Gas and climate electronics on a poultry robot sit in a plastic enclosure with a screwed lid. We need the seal between them, against ammonia, dust and wash water. 20 a year.

Datum: middle of the enclosure's open face, x across, y along. The rim is 110 × 150 mm outside with 3 mm corners. Its walls are 3 mm thick, and at each corner it widens into a solid block round a screw: the inside steps in to x ±40 and y ±62. The lid's rim is the same.

M3 screws pass at (±45, ±67). Round each one the lid has a stop, 6 mm across, which ends the closing with the rims 1.4 mm apart. The lid comes off now and then for service.

On a wall only 3 mm wide there is no room for a groove and cord, so a flat foam ring has to do it. Closed-cell EPDM, 2 mm thick, is squeezed by 30% when the stops meet. It stands ammonia and takes up a print's unevenness.

The ring uses the whole rim: 110 × 150 mm outside, 3 mm wide along the walls, and stepped in round the corner blocks. There the screw holes lie inside the seal's width, with foam all round each one, so water that follows a screw doesn't reach the electronics.

The holes are 6.5 mm, 0.25 mm clear of the stops all round; foam caught under a stop would hold the lid open. Self-adhesive backing matters on so thin a band, which would otherwise wander while the lid goes on. It is laser-cut in one piece.

CAD program (FreeCAD, mm):

```python
"""Enclosure gasket."""

import FreeCAD as App
import Part
from FreeCAD import Vector

THIN_FOAM = 2
LID_STOP_D = 6
GREY = (110, 150, 60)
GREY_WALL = 3
GREY_SCREWS = [(a * 45, b * 67) for a in (1, -1) for b in (1, -1)]
GREY_PILLAR = 5


def holes(places, d, depth):
    """Flat-bottomed holes that sink from the places."""
    return [Part.makeCylinder(d / 2, depth, place - Vector(0, 0, depth)) for place in places]


def level(points, z):
    return [Vector(x, y, z) for x, y in points]


def round_corners(solid, radius):
    """Fillets the upright edges of a solid."""
    upright = [e for e in solid.Edges if e.BoundBox.ZLength > solid.BoundBox.ZLength / 2]
    return solid.makeFillet(radius, upright)


def rounded(size, radius, depth):
    box = Part.makeBox(size[0], size[1], depth, Vector(-size[0] / 2, -size[1] / 2, 0))
    return round_corners(box, radius)


def mirrored(points):
    """A half outline on +x, closed by its mirror image."""
    return points + [(-x, y) for x, y in reversed(points)]


def pillared(size, wall, screws, pillar, depth):
    """A housing's room, which steps in round its four screws."""
    x, y = (side / 2 - wall for side in size[:2])
    px, py = (side - pillar for side in screws)
    points = level(mirrored([(px, -y), (px, -py), (x, -py), (x, py), (px, py), (px, y)]), 0)
    face = Part.Face(Part.makePolygon(points + points[:1]))
    return round_corners(face.extrude(Vector(0, 0, depth)), min(2, pillar / 4))


part = rounded(GREY, 3, THIN_FOAM)
part = part.cut(pillared(GREY, GREY_WALL, GREY_SCREWS[0], GREY_PILLAR, THIN_FOAM))
part = part.cut(holes(level(GREY_SCREWS, THIN_FOAM), LID_STOP_D + 0.5, THIN_FOAM))

result = part
Part.show(result)
```
